Inside a 220 V coil plug, an insulating block holds three fork contacts and their wire terminals, and must refuse the coil's blades if the plug is turned wrongly. Measured up from the plug's mating face and out from its central M3 screw (0.5 Nm), blades of 6.3 x 0.8 mm arrive 9 mm out on three of four sides; the contacts are 0.8 mm thick, with forks 4 mm wide from 1.5 to 11.8 mm, terminals 5 mm wide standing at 13.4 mm, 0.7 mm nearer the screw than the blades, and tags 1.2 mm wide rising from 11.8 mm, 4.1 mm nearer the screw than the blades; a lamp board rests at 19 mm, and the screw's seat in the housing bears down at 25.2 mm. The housing is 24.9 mm square inside, has a 0.25 mm deep catch, 7 mm wide, in each wall at 1.8 mm, and must snap on in any of four directions and come off again; fingers must not reach live metal, and the yearly need is 100,000.

The block insulates mains parts and grips pressed-in metal, so it is injection-moulded in flame-retardant, glass-filled nylon.

Its 1.5 mm face has blade slots on three sides only. A plug turned by 90, 180 or 270° always brings one blade onto the fourth side, where it stops. The slots are 1.3 mm wide, which keeps fingers out, and flare toward the blades.

Behind the face, grooves 4.3 mm wide let the forks spread. Open channels 5.4 mm wide stop the terminals from turning, and cells keep the rest thin.

Two barbs stand out 0.37 mm and overlap the housing's wall by 0.24 mm a side. They lead in at 22° and let go at 45°, when a screwdriver levers at the slot in the blind side. That slot is 3.5 mm long, too short for a blade.

A 6 mm post takes the screw's force: 0.5 Nm / (0.2 × 3 mm) = 830 N on 16.6 mm², or 50 MPa.

The model, in build123d:

```python
"""Contact carrier."""

from build123d import *

DRAFT = 0.6  # of moulded walls
BLADE_PITCH = 18
PLUG_WALL = 1.5
SCREW_HOLE_D = 3.4
SCREW_SEAT_Z = 26.7
CARRIER_W, CARRIER_H, CARRIER_R = 24.6, 19, 0.8
FACE_T, POST_D, POST_TOP = 1.5, 6, SCREW_SEAT_Z - PLUG_WALL
SLOT_L, SLOT_W, SLOT_FLARE = 6.9, 1.3, 12  # three slots; the fourth side is blind, so that the plug goes on one way only
CELL_L, CELL_W, CORNER_CELL_W, MIDDLE_CELL_W, WEB_T = 7.2, 3.8, 4.6, 8.8, 2.4
CHANNEL_W, CHANNEL_BACK, TROUGH_W, PRY_W, PRY_DEPTH = 5.4, 4, 8, 3.5, 3
BARB_W = 6
BARB_Z = 1.8
BARB_H = 0.37
CONTACT_T = 0.8
FORK_W = 4
FORK_ROOT = 11.8
FORK_ROOM = 0.15
SHOULDER_Z = 13.4
TAG_W = 1.2
TERMINAL_IN, TAG_IN = 0.7, 4.1  # from the blade toward the centre screw
POLES = [(0, -BLADE_PITCH / 2, -90), (0, BLADE_PITCH / 2, 90), (-BLADE_PITCH / 2, 0, 180)]  # 1, 2, earth: x, y, turn


def pole_places(origin):
    """Where poles 1, 2 and earth stand about the plug's screw, with x pointing away from it."""
    return [origin * Pos(x, y) * Rot(0, 0, turn) for x, y, turn in POLES]


def terminal_places(origin):
    """Where their terminals stand, with the clamp screw toward -y."""
    return [place * Pos(-TERMINAL_IN, 0) * Rot(0, 0, turn) for place, turn in zip(pole_places(origin), (180, 0, 0))]


def barb(width):
    """A ridge with its crest at the origin: it leads in at 22 degrees and lets go at 45."""
    with BuildPart() as ridge:
        with BuildSketch(Plane.XZ):
            Polygon((0, 0), (-0.6, 1.5), (-0.6, -0.6), align=None)
        extrude(amount=width / 2, both=True)
    return ridge.part


cell_at, tag_at = BLADE_PITCH / 2 - TERMINAL_IN, TAG_IN + TAG_W / 2
with BuildPart() as carrier:
    for amount in (-BARB_Z, CARRIER_H - BARB_Z):
        with BuildSketch(Plane.XY.offset(BARB_Z)):
            RectangleRounded(CARRIER_W, CARRIER_W, CARRIER_R)
        extrude(amount=amount, taper=DRAFT)
    with Locations((0, 0, BARB_Z)), PolarLocations(CARRIER_W / 2 + BARB_H, 2, start_angle=90):
        add(barb(BARB_W))
    with BuildSketch(Plane.XY.offset(FACE_T)):  # cells behind the closed face
        Rectangle(MIDDLE_CELL_W, MIDDLE_CELL_W)
        Rectangle(POST_D + 0.6, POST_D + 0.6, rotation=45, mode=Mode.SUBTRACT)
        for angle in (0, 90):
            Rectangle(MIDDLE_CELL_W, WEB_T, rotation=angle, mode=Mode.SUBTRACT)
        with PolarLocations(cell_at, 4):
            Rectangle(CELL_W, CELL_L)
        with GridLocations(2 * cell_at, 2 * cell_at, 2, 2):
            Rectangle(CORNER_CELL_W, CORNER_CELL_W)
    with BuildSketch(Plane.XY.offset(FACE_T)), Locations(*pole_places(Pos())):  # grooves for the forks
        Rectangle(FORK_W + 2 * FORK_ROOM, CONTACT_T + 0.1)
    with BuildSketch(Plane.XY.offset(FORK_ROOT)), Locations(*pole_places(Pos())):  # and for their tags, 0.03 tight
        Rectangle(tag_at - 0.03, CONTACT_T - 0.03, align=(Align.MAX, Align.CENTER))
    with BuildSketch(Plane.XY.offset(SHOULDER_Z)):  # a channel for each terminal, and a trough for the cable
        with Locations(*terminal_places(Pos())), Locations((0, CHANNEL_BACK)):
            Rectangle(CHANNEL_W, CARRIER_W, align=(Align.CENTER, Align.MAX))
        with Locations((POST_D / 2 + 0.6, 0)):
            Rectangle(CARRIER_W, TROUGH_W, align=(Align.MIN, Align.CENTER))
    extrude(amount=CARRIER_H, taper=-DRAFT, mode=Mode.SUBTRACT)
    with BuildSketch(Plane.XY.offset(FACE_T)):
        with Locations(*pole_places(Pos())):
            Rectangle(SLOT_W, SLOT_L)
        with Locations((CARRIER_W / 2 - PRY_DEPTH, 0)):  # a screwdriver levers the carrier out here
            Rectangle(SLOT_W, PRY_W)
    extrude(amount=-FACE_T, taper=-SLOT_FLARE, mode=Mode.SUBTRACT)
    with BuildSketch(Plane.XY.offset(CARRIER_H)):
        Circle(POST_D / 2)
    extrude(amount=POST_TOP - CARRIER_H, taper=DRAFT)
    for amount in (-SHOULDER_Z, POST_TOP - SHOULDER_Z):
        with BuildSketch(Plane.XY.offset(SHOULDER_Z)):
            Circle(SCREW_HOLE_D / 2)
        extrude(amount=amount, taper=-DRAFT, mode=Mode.SUBTRACT)

result = carrier.part
```
